- Closes the gear case at a robot's elbow and carries the whole forearm through the roll reducer.
- Origin: roll axis at the gear case's joint face; x forward, y left, z up (mm).
- Gear case: six-sided rim, 292 wide, z −86 to 189. M8 threads at (±108, −75), (±133, 55), (±62, 177), (±64, −75); Ø8 pins at (±104, 108).
- Reducer: face at x 74, pilot Ø140 with O-ring, flange Ø172, sixteen M6 on Ø157. Its gears sweep Ø129 from x 51 to 60.
- Tapered bearings of the input shaft: 65 × 90 × 17 at x −3 to 14, and 45 × 68 × 15 at x 20 to 35.
- Two cable saddles on the front, at (−112, 10) and (0, 140), two M4 each, 38 apart, upright on the first and level on the second.
- Tilting moment up to 1,760 N m, any way, and twice that in a stop; roll torque 940 N m.
- Grease inside, coolant mist outside; 1,000 a year.

This part hangs far out on the arm, so it is aluminium, sand-cast with the joint face upward round one core.

The forearm's moment enters at the reducer's flange and must reach the rim. An 18 mm front wall carries it, blended into the rim and into a Ø112 boss for the bearings. Two of the eight screws sit close under the reducer, at (±64, −75); they keep the joint shut when the forearm is upside down. The heads sink into counterbores.

The bearing cups sit back to back in the boss, 0.04 mm tight, with a 3 mm lip between them. Behind the large cup a Ø82 recess clears its cage. The reducer's gears turn in a Ø134 room, which has its own grease inlet.

The bearing seats are bored from two sides. For the second side the casting stands on its milled joint face, located by the pin holes, so both seats share one axis. The saddles' threads end blind in the thick front wall and let no grease out.

The part in build123d (millimetres):

```python
"""Roll housing. Here x counts from the elbow's axis, so the joint face lies at x 190; y and z count from the roll axis."""

import math
from collections import namedtuple
from functools import cache
from build123d import *

Facing = namedtuple("Facing", "name plane")
Seat = namedtuple("Seat", "name plane steps fits points", defaults=((), ((0, 0),)))  # steps: (diameter, depth)
Holes = namedtuple("Holes", "name plane points d depth thread head reamed pitch", defaults=(0, None, False, 0))
Groove = namedtuple("Groove", "name plane d top depth points", defaults=(((0, 0),),))  # in a seat's wall
Teeth = namedtuple("Teeth", "module count z0 z1 thin", defaults=(0.05,))  # thin: what comes off each tooth for backlash, in modules
Reducer = namedtuple("Reducer", "name nm kg flange pilot carrier back case rim discs face bore cranks sun gear pins output")
Output = namedtuple("Output", "tilt bearing seal sides")  # allowed tilting moment; the two main bearings; outside and width of the lip seals, and the ends that have one
Clamp = namedtuple("Clamp", "d plane")  # a cable clamp's foot lies on the plane, its bundle runs along the plane's x
Bolting = namedtuple("Bolting", "points d length sunk", defaults=(0,))


def polar(r, angle):
    return (r * math.cos(math.radians(angle)), r * math.sin(math.radians(angle)))


def ring(pcd, count, start=0.0):
    return [polar(pcd / 2, start + 360 * k / count) for k in range(count)]


def facing(way, x=0.0, y=0.0, z=0.0):
    """The plane through a point that looks along an axis. Its own x is the link's x, or y if it looks along x."""
    normal = Vector(*(float(way[1] == axis) for axis in "xyz")) * (1 if way[0] == "+" else -1)
    return Plane((x, y, z), x_dir=(0, 1, 0) if way[1] == "x" else (1, 0, 0), z_dir=normal)


PITCH = {3: 0.5, 4: 0.7, 5: 0.8, 6: 1, 8: 1.25, 10: 1.5, 12: 1.75, 20: 2.5}
CLEARANCE = {3: 3.4, 4: 4.5, 5: 5.5, 6: 6.6, 8: 9, 10: 11, 12: 13.5, 20: 22}
CAP_HEAD = {3: (5.5, 2.5), 4: (7, 3), 5: (8.5, 4), 6: (10, 5), 8: (13, 6), 10: (16, 8), 12: (18, 10), 20: (30, 17)}  # ISO 4762: head, key
LEAD_IN = 0.5
TIGHT = 0.04


def tapped(name, plane, points, d, thread):
    return Holes(name, plane, points, d, thread + 2 * PITCH[d], thread)


def cleared(name, plane, bolting, depth):
    head = (CAP_HEAD[bolting.d][0] + 1, bolting.sunk) if bolting.sunk else None
    return Holes(name, plane, bolting.points, CLEARANCE[bolting.d], depth, head=head)


ARM_BUNDLE = 20


def clamp_bolts(d):
    return Bolting([(-19, 0), (19, 0)], *((4, 8) if d == ARM_BUNDLE else (6, 10)))


def clamp_holes(clamp, deep=9):
    return tapped("cable clamp screws", clamp.plane, *clamp_bolts(clamp.d)[:2], deep)


def grease_port(plane, depth):
    """A port for a screw plug M10x1. This part has only the inlet; the old grease leaves through the reducer."""
    return Holes("grease port", plane, [(0, 0)], 10, depth, 12, pitch=1)


R_REDUCER = Reducer("R reducer", 490, 5.5, 172, 140, 116, -12, (-12, 31), (0, 18), (-1, 15), 36, [(32, 36)], 2, 28, Teeth(1.5, 28, -23, -14), 60,
                    Output(1760, (102, 132, 10), (130, 5), (1,)))
R_CASE_BOLTS = Bolting(ring(157, 16, 11.25), 6, 35)
O_RING_WIDE = 3.9
O_RING_DEEP = 2.4


def reducer_seat(r, depth):
    """Steps of the bore that takes a reducer's pilot, with the O-ring's recess at its mouth."""
    return [(r.pilot + 2 * O_RING_WIDE, O_RING_DEEP), (r.pilot, depth)]


GEARBOX_X = (95, 190)
GEARBOX_WALL = 10
GEARBOX = [(-146, -86), (146, -86), (146, 58), (69, 189), (-69, 189), (-146, 58)]  # about the forearm's axis
GEARBOX_R = 18
LID_BOLTS = Bolting([(side * y, z) for y, z in ((108, -75), (133, 55), (62, 177), (64, -75)) for side in (1, -1)], 8, 30, 38)  # the last pair keeps the joint shut under the R reducer
LID_PINS, LID_PIN = [(104, 108), (-104, 108)], (8, 20)  # they set the centre distances of the three motor gears
LID_TOP, HUB_BLEND, R_CASE_X = 234, 8, 264
LID_BOLT_X = LID_TOP + HUB_BLEND  # the counterbores go in through the hub's blend
LID_WALL, LID_BLEND, LID_BOSS = 18, 5, 112  # the front wall carries the forearm, and blends into the rim and the bearings' boss
R_BEARINGS_X = (187, 210)
R_CASE_FACE = facing("+x", R_CASE_X)
LID_CLAMPS = [Clamp(ARM_BUNDLE, Plane((LID_TOP, -112, 10), (0, 0, 1), (1, 0, 0))), Clamp(ARM_BUNDLE, Plane((LID_TOP, 0, 140), (0, 1, 0), (1, 0, 0)))]
LID_BLIND = [clamp_holes(c, 6.5) for c in LID_CLAMPS]
R_INLET = grease_port(Plane(Rot(X=45) * facing("-y", 246, -88.5).location), 24)  # into the room of the R reducer's gears
LID_CUTS = [
    Facing("joint face", facing("-x", GEARBOX_X[1])),
    Seat("rear bearing seat", facing("-x", GEARBOX_X[1]), [(90 - TIGHT, 14), (82, 17)], [90 - TIGHT]),  # as deep as the 32913's cup, with its shoulder and the room for its cage
    Holes("pin holes", facing("-x", GEARBOX_X[1]), [(y, -z) for y, z in LID_PINS], LID_PIN[0], LID_PIN[1] / 2 + 2, reamed=True),
    Facing("reducer face", R_CASE_FACE),
    Seat("reducer and bearing seats", R_CASE_FACE, [*reducer_seat(R_REDUCER, 13), (134, 27), (68 - TIGHT, R_CASE_X - R_BEARINGS_X[1]), (62, 61)], [R_REDUCER.pilot, 68 - TIGHT]),
    tapped("reducer screws", R_CASE_FACE, R_CASE_BOLTS.points, 6, 19),
    cleared("lid screws", facing("+x", LID_BOLT_X), LID_BOLTS, LID_BOLT_X - GEARBOX_X[1]),
    *LID_BLIND, R_INLET]


def outline(points, r=0.0):
    """A flat face through corner points, with its corners rounded."""
    if sum(a[0] * b[1] - b[0] * a[1] for a, b in zip(points, [*points[1:], points[0]])) < 0:
        points = points[::-1]
    face = Face(Wire.make_polygon(points))
    return face.fillet_2d(r, face.vertices()) if r else face


def oblong(x0, x1, y0, y1, r=0.0):
    return outline([(x0, y0), (x1, y0), (x1, y1), (x0, y1)], r)


def disc(d, at=(0, 0)):
    return Face(Wire.make_circle(d / 2, Plane((*at, 0))))


def prism(face, z0, z1, plane=Plane.XY, taper=0.0, edge=0.0, mode=Mode.ADD):
    """Extrudes a face from z0 to z1 over a plane; edge rounds the far rim."""
    way = Axis(plane.offset(z0).origin, plane.z_dir * (z1 - z0))
    block = Solid.extrude(plane.offset(z0) * face, plane.z_dir * (z1 - z0))
    if taper:
        block = block.draft(block.faces().sort_by(way)[1:-1], Plane(way.position, z_dir=way.direction), taper)
    if edge:
        block = block.fillet(edge, block.faces().sort_by(way)[-1].edges())
    add(block, mode=mode)


def spun(points, plane=Plane.XY, mode=Mode.ADD):
    """Revolves (radius, height) points about a plane's normal."""
    revolve(plane.location * (Plane.XZ * outline(points)), Axis(plane.origin, plane.z_dir), mode=mode)


def blend(r, above=-math.inf, below=math.inf):
    """Rounds the corners where the last feature meets the piece, between two heights."""
    fillet(edges(Select.NEW).filter_by(lambda edge: above < edge.center().Z < below), r)


def to_axis(points):
    return [(0, points[0][1]), *points, (0, points[-1][1])]


def lead_ins(seat):
    """(diameter, depth of its mouth) for each fit of a seat that has room for a chamfer."""
    above = [(math.inf, 0), *seat.steps]
    return [(d, top) for (d, _), (wider, top) in zip(seat.steps, above) if d in seat.fits and wider - d > 7]


def cut_profile(cut):
    if isinstance(cut, Groove):
        return to_axis([(cut.d / 2, -cut.top), (cut.d / 2, -cut.depth)])
    if isinstance(cut, Seat):
        steps, chamfers = cut.steps, dict(lead_ins(cut))
    else:
        hole = [(cut.d, cut.thread), (cut.d - (cut.pitch or PITCH[cut.d]), cut.depth)] if cut.thread else [(cut.d, cut.depth)]
        steps, chamfers = [*([cut.head] if cut.head else []), *hole], {}
    points = []
    for (d, depth), top in zip(steps, [0, *(z for _, z in steps)]):
        points += [(d / 2 + LEAD_IN, -top), (d / 2, -top - LEAD_IN)] if d in chamfers else [(d / 2, -top)]
        points.append((d / 2, -depth))
    return to_axis(points)


def machine(cuts):
    """Cuts seats and holes. Threads are plain, at their major diameter."""
    tools = [(cut, Solid.revolve(Plane.XZ * outline(cut_profile(cut)), 360, Axis.Z)) for cut in cuts if not isinstance(cut, Facing)]
    if tools:
        add([cut.plane.location * Pos(*p) * tool for cut, tool in tools for p in cut.points], mode=Mode.SUBTRACT)


def inset(face, by):
    return Face(face.outer_wire().offset_2d(-by)) if by else face


def gear_room_outline():
    with BuildSketch() as room:
        add(inset(outline(GEARBOX, GEARBOX_R), GEARBOX_WALL))
        with Locations(*LID_BOLTS.points, *LID_PINS):
            Circle(11, mode=Mode.SUBTRACT)
    return room.face()


@cache
def roll_housing_body():
    with BuildPart() as lid:
        prism(outline(GEARBOX, GEARBOX_R), GEARBOX_X[1], LID_TOP, Plane.YZ, taper=2, edge=14)
        r = R_REDUCER.flange / 2
        spun(to_axis([(r + 4, GEARBOX_X[1]), (r + 1, R_CASE_X)]), Plane.YZ)
        blend(HUB_BLEND)
        prism(oblong(r - 6, r + 12, -10, 10, 3), LID_TOP - 2, R_CASE_X - 4, Plane.YZ, taper=2)  # zero mark
    return lid.part


@cache
def roll_housing_room():
    with BuildPart() as room:
        prism(gear_room_outline() - disc(LID_BOSS), GEARBOX_X[1] - 1, LID_TOP - LID_WALL, Plane.YZ, edge=LID_BLEND)
    return room.part


body = roll_housing_body()
room = roll_housing_room()
cuts = LID_CUTS

with BuildPart() as piece:
    add(body)
    add(room, mode=Mode.SUBTRACT)
    machine(cuts)

result = piece.part
```
